A toy robot's left hand hides in its forearm while the toy is a car, and a child's finger has to swing it out through 180° from under the car. It turns on a 2.5 mm steel pin across the arm, between two faces 4.6 mm apart, and should hold with about 0.1 N·m; from the pin's axis the stored hand points forward, in a space 11.2 mm wide that ends 7 mm above, is open below from 23 mm ahead of the pin to the forearm's end 5.6 mm behind it, where the end wall is open too, up to 7 mm above the pin, and meets the car's underside 14.2 mm below and the ground 18.2 mm below, of which 2 mm must stay clear. Swung out, it grips accessories of 20 g by a 5 mm peg that stands square to both the pin and the forearm. Yearly need: 100,000.

Gripping a peg by spring and hiding in a narrow space are the two tasks, and one ABS moulding does both.

The hand is 10.4 mm wide and 14 mm high, hollowed from the inboard side to 2 mm walls. The peg's hole is 4.85 mm, 11.7 mm from the pin. A slit of 3.6 mm runs through it and leaves only the 2 mm outer face whole, so the two halves can spring apart. The peg is 0.15 mm larger than its hole and bears on the slit's edges, which it parts by 2 × (√(2.5² − 1.625²) − 1.8) = 0.20 mm. This bends the outer face, 4.2 mm from the peg's axis, by 0.20 / 4.2 = 0.048 rad over the 3.6 mm of the slit, and strains it by about 1 × 0.048 / 3.6 = 1.3%; ABS springs back from about 2%. A slit of 2.4 mm would be parted by 0.29 mm and strain the face by about 2.9%, so that the grip would slacken. A hole of 4.95 mm would ease that too, but leave only 0.05 mm to grip by, which moulding can take away.

A thumb reaches 15.8 mm below the pin: 1.6 mm out of the car's underside, for a fingertip, and 2.4 mm clear of the ground. The accessory needs only 0.02 × 9.81 × 0.0117 = 0.002 N·m, so a tight land of 1.4 mm in the 4.4 mm tongue is enough. Grooves of 0.7 mm mark the fingers.

The part in CadQuery (millimetres):

```python
"""Left fist."""

from math import radians, tan
import cadquery as cq

DRAFT = 1
PIN_D = 2.5
FAST, TIGHT = 0.12, 0.08  # holes over and under the pin's diameter: clear of it, and tight on it in the land, which the pin's round nose irons to size
WRIST_LAND = 1.4
BELLY = 4
WRIST = (126, 18.2)
FIST_L, FIST_HALF, FIST_R, WRIST_HALF = 17.5, 5.2, 7, 2.2
FIST_TAB = (-8.4, -5.8, BELLY - 1.6 - WRIST[1])  # the thumb stands out under the car; pushed rearward, it swings the fist out
GRIP_X, GRIP_D, GRIP_SLIT = 11.7, 4.85, 3.6  # the outer face bends over the slit's width, which keeps its strain low


def rect(u0, u1, v0, v1):
    return cq.Sketch().push([((u0 + u1) / 2, (v0 + v1) / 2)]).rect(u1 - u0, v1 - v0).reset()


def pad(start, end, outline):
    """The outline drawn from start to end, with draft both ways from the wrist's face."""
    widest = cq.Workplane("XZ", origin=(0, -WRIST_HALF, 0)).placeSketch(outline)
    return widest.extrude(-WRIST_HALF - start, taper=DRAFT).union(
        widest.extrude(-WRIST_HALF - end, taper=DRAFT)
    )


def land_hole(mouth, end, diameter, land):
    """The hole that turns on a pin: clear of it, but for a tight land at the end."""
    clear, tight = (diameter + FAST) / 2, (diameter - TIGHT) / 2
    lead = mouth + 0.01
    return (
        cq.Workplane("XY")
        .polyline([
            (0, lead),
            (clear + 0.25, lead),
            (clear, lead - 0.25 / tan(radians(30))),
            (clear, end + land + 0.2),
            (tight, end + land),
            (tight, end - 0.5),
            (0, end - 0.5),
        ])
        .close()
        .revolve(360, (0, 0), (0, 1))
    )


def grip_hole(top=FIST_R + 1):
    """The hole for the peg, and the slit through it."""
    bottom = -FIST_R - 0.5
    peg = cq.Workplane("XY", origin=(-GRIP_X, 0, bottom)).circle(GRIP_D / 2).extrude(top - bottom)
    slit = cq.Workplane("XY", origin=(-GRIP_X, -FIST_HALF - 0.5, bottom)).box(
        GRIP_SLIT, 2 * FIST_HALF - 1.5, top - bottom, centered=(True, False, False)
    )
    return peg.union(slit)


def make_right_fist():
    """Its origin is the wrist pin. It is slit to its back, so that it springs on the usual 5 mm accessory peg."""
    fingers, (front, back, tip) = (-3.3, 0, 3.3), FIST_TAB

    side = (
        rect(-FIST_L, -4.4, -FIST_R, FIST_R)
        .vertices("<X").fillet(3.5).reset()
        .vertices(">X").fillet(1.5).reset()
    )
    fist = pad(-FIST_HALF, FIST_HALF, side).faces(">Y").edges().fillet(1.2)

    thumb = rect(front, back, tip, 1 - FIST_R).vertices("<Y").fillet(1).reset()
    fist = fist.union(pad(1 - FIST_HALF, FIST_HALF - 1.3, thumb))

    # the hollow, with walls of 2 mm
    hollow = (
        cq.Workplane("XZ", origin=(0, -FIST_HALF, 0))
        .placeSketch(
            rect(2 - FIST_L, -4.4 - 2, 2 - FIST_R, FIST_R - 2).vertices("<X").fillet(1.5).reset()
        )
        .extrude(-(2 * FIST_HALF - 2), taper=DRAFT)
        .faces(">X").edges("not |Z").fillet(0.2)
    )
    fist = fist.cut(hollow)

    wrist = (
        cq.Workplane("XZ", origin=(0, -WRIST_HALF, 0))
        .placeSketch(rect(-5, 3.4, -3.4, 3.4).vertices(">X").fillet(3.3).reset())
        .extrude(-2 * WRIST_HALF, taper=DRAFT)
    )
    fist = fist.union(wrist)

    # grooves between the fingers
    tips = (
        cq.Workplane("XY")
        .pushPoints([(-FIST_L - 1, -6, z) for z in fingers])
        .box(1.7, 12, 0.7, centered=(False, False, True))
    )
    backs = (
        cq.Workplane("XY")
        .pushPoints([(-FIST_L - 1, FIST_HALF - 0.6, z) for z in fingers])
        .box(FIST_L - GRIP_X - 1, 2, 0.7, centered=(False, False, True))
    )
    return (
        fist.cut(tips)
        .cut(backs)
        .cut(grip_hole())
        .cut(land_hole(WRIST_HALF, -WRIST_HALF, PIN_D, WRIST_LAND))
    )


piece = make_right_fist()

result = piece.mirror("XZ")
```
